The largest box of a telescopic way cover has a roof that ends in an upright edge, 27 mm high and 1.5 mm thick, which stops 10 mm short of the front, and this piece adds the missing far side that wraps the next box and keeps the largest from lifting off it. Taking the corner of roof and upright edge as datum, the next box's side face lies 1 mm inside it and ends 61.5 mm lower, where it turns inward and down at 45 degrees; 4.5 mm must stay free between the two hooks for a brass slider, whose two M4 screws sit 15 mm behind the front edge, 13.1 and 25.1 mm in from the outer corner of the hook. A stop pack 31 mm wide, centred 19.1 mm from that corner, pushes with up to 500 N along the 350 mm deep box, in coolant, and 60 are needed a year.

The roof sheet already turns up, so it cannot also turn down. A second sheet behind the upright edge supplies the side and the hook. It is 1.5 mm stainless 304, like the shell it is spot welded to, laser cut and folded once.

The strip ends 4 mm below the top of the upright edge, which leaves a flat lap of 21.5 mm for the welds, above the roof's bend. Its side runs down to 66 mm below the datum, then turns in at 45 degrees, parallel to the next hook. The hook is 36 mm wide, because the stop pack reaches 34.6 mm from the corner.

Two 4.5 mm holes take the slider's screws. Near the front, the top of the strip is cut back by 10 mm. The front corners of the top and of the hook are rounded to 2 mm.

CAD program (FreeCAD, mm):

```python
"""Guide strip. Skirt and hook of box 1, the largest, spot welded behind its upstand, the upright edge of the roof.

X runs from the rear edge to the front, Y outward, Z up.
The corner of roof and upstand lies at Y = UPSTAND_Y (426.04), Z = ROOF_Z (250).
"""

import math

import FreeCAD as App
import Part
from FreeCAD import Vector

DEPTH = 350
STAGGER, STEP = 27, 4  # from box to box: along the travel when closed, and inward
SLIDE = 270  # of each box on the next
SHEET, SLOPE = 1.5, 30
DECK, RISER, ROOF, UPSTAND = 358, 71, 116, 27
SLIT = 10  # the top is cut back this far from the front edge
SKIRT, HOOK_SLOPE = 66, 45  # the far skirt ends in a hook, folded in under that of the next box
RETURN = 36  # width of the hook
BEND_R = 1.5  # inside radius
EDGE_R = 2  # on corners that a hand meets
RISER_Y = DECK * math.cos(math.radians(SLOPE))
ROOF_Z = DECK * math.sin(math.radians(SLOPE)) + RISER
UPSTAND_Y = RISER_Y + ROOF
WALL_T = 4
SLIDER_AT = 20
SLIDER_PITCH = 12
SLIDER_L, SLIDER_SCREW_X = 40, 12  # front sliders
BUFFER_L = 10
SLIDER_X = STAGGER + SLIDE - WALL_T + BUFFER_L + SLIDER_L / 2
M4_CLEARANCE = 4.5


def knee(inset):
    """Corner between skirt and hook, so far inside the outer face."""
    hook = math.radians(HOOK_SLOPE)
    return Vector(0, UPSTAND_Y + 2 * SHEET - inset,
                  ROOF_Z - SKIRT + inset / math.cos(hook) - inset * math.tan(hook))


def edges_at(shape, point):
    """Edges centred on a point."""
    return [e for e in shape.Edges if (e.CenterOfMass - point).Length < 0.01]


hook = math.radians(HOOK_SLOPE)
along = Vector(0, -math.cos(hook), -math.sin(hook))  # down the hook, from the knee
inward = Vector(0, -math.sin(hook), math.cos(hook))  # square to the hook, into the box

outer, middle, inner = knee(0), knee(SHEET / 2), knee(SHEET)
top = Vector(0, middle.y, ROOF_Z + UPSTAND - STEP)
end = middle + along * RETURN

# Bent section
outline = [Vector(0, outer.y, top.z), outer, end - inward * (SHEET / 2),
           end + inward * (SHEET / 2), inner, Vector(0, inner.y, top.z)]
section = Part.Face(Part.makePolygon(outline + outline[:1]))
strip = section.extrude(Vector(DEPTH, 0, 0))
half = Vector(DEPTH / 2, 0, 0)
strip = strip.makeFillet(BEND_R, edges_at(strip, inner + half))
strip = strip.makeFillet(BEND_R + SHEET, edges_at(strip, outer + half))

# Top cut back at the front, like the upstand before it
strip = strip.cut(Part.makeBox(2 * SLIT, 2 * SHEET, 2 * UPSTAND,
                               Vector(DEPTH - SLIT, top.y - SHEET, top.z - UPSTAND)))

# Front corners
strip = strip.makeFillet(EDGE_R, edges_at(strip, top + Vector(DEPTH - SLIT, 0, 0))
                         + edges_at(strip, end + Vector(DEPTH, 0, 0)))

# Screw holes under the front slider on the hook
seat = inner + along * (SLIDER_AT - SHEET) + Vector(SLIDER_X + SLIDER_SCREW_X, 0, 0)
holes = [Part.makeCylinder(M4_CLEARANCE / 2, 3 * SHEET, seat + along * y + inward * SHEET, inward * -1)
         for y in (-SLIDER_PITCH / 2, SLIDER_PITCH / 2)]
strip = strip.cut(holes)

result = strip
Part.show(result)
```
